Each slot of a motor's stator needs insulation between its copper and the iron. Sizes are from the motor's axis, in mm.
- Slot: 60 long, 4.2 wide at radius 20 and 6.9 at radius 27.5, corners rounded 0.8. Its mouth, 2 wide, opens towards the axis.
- Inside go 36 turns of 0.75 enamelled wire, pulled in through the mouth. They need as much of the slot as they can get.
- Afterwards a wedge of 0.25 paper shuts the mouth. Its legs run inside this part, out to radius 23.5.
- Supply: 220 V from an inverter. The winding reaches 130 °C and is varnished.
- The wire bends sharply where it leaves the core's end faces.
- 18 in each motor, 27,000 a year.

Aramid paper keeps its strength and insulation at 130 °C and takes up varnish. At 0.25 thick it stands up to the wire being pulled past it and costs the slot little room.

The liner is a channel that follows the slot's two sides and its floor. It is die-cut flat and folded hot. The folds are round, to match the slot's 0.8 corners, because a sharp fold would crack the paper and stand off the iron.

It is 64 long, so a cuff of 2 mm stands out at each end of the core. There the wire bends over paper and not over the edge of the iron.

The sides stop at about radius 20.7, short of the mouth, so the wire can enter. The wedge's legs then overlap them by 2.8 mm, which gives a long path from copper to iron.

The part in OpenSCAD (millimetres):

```openscad
// Slot liner.

$fn = 96;

BORE = 70;
CORE_L = 60;
SLOTS = 18;
SLOT_IN = 20;
SLOT_OUT = 27.5;
SLOT_R = 0.8;
TOOTH = 2.8;
LINER_T = 0.25;
CUFF = 2;
LINER_EDGE = SLOT_IN + SLOT_R * (1 - sin(180 / SLOTS));

// A stator slot on the x axis, between teeth of even width, inset from its walls and from its mouth.
module slot(inset = 0, mouth = 0) {
    half = 180 / SLOTS;
    side = [for (x = [SLOT_OUT - inset, SLOT_IN + mouth])
        [x, x * tan(half) - (TOOTH / 2 + inset) / cos(half)]];
    r = SLOT_R - inset;
    offset(r = r) offset(delta = -r)
        polygon([side[0], side[1], [side[1].x, -side[1].y], [side[0].x, -side[0].y]]);
}

module liner() {
    translate([0, 0, -CUFF])
        linear_extrude(height = CORE_L + 2 * CUFF)
            difference() {
                // The mouth runs inward, so that the liner's edges end on straight walls.
                slot(mouth = -SLOT_R);
                slot(LINER_T, -SLOT_R);
                square([2 * LINER_EDGE, BORE], center = true);
            }
}

liner();
```
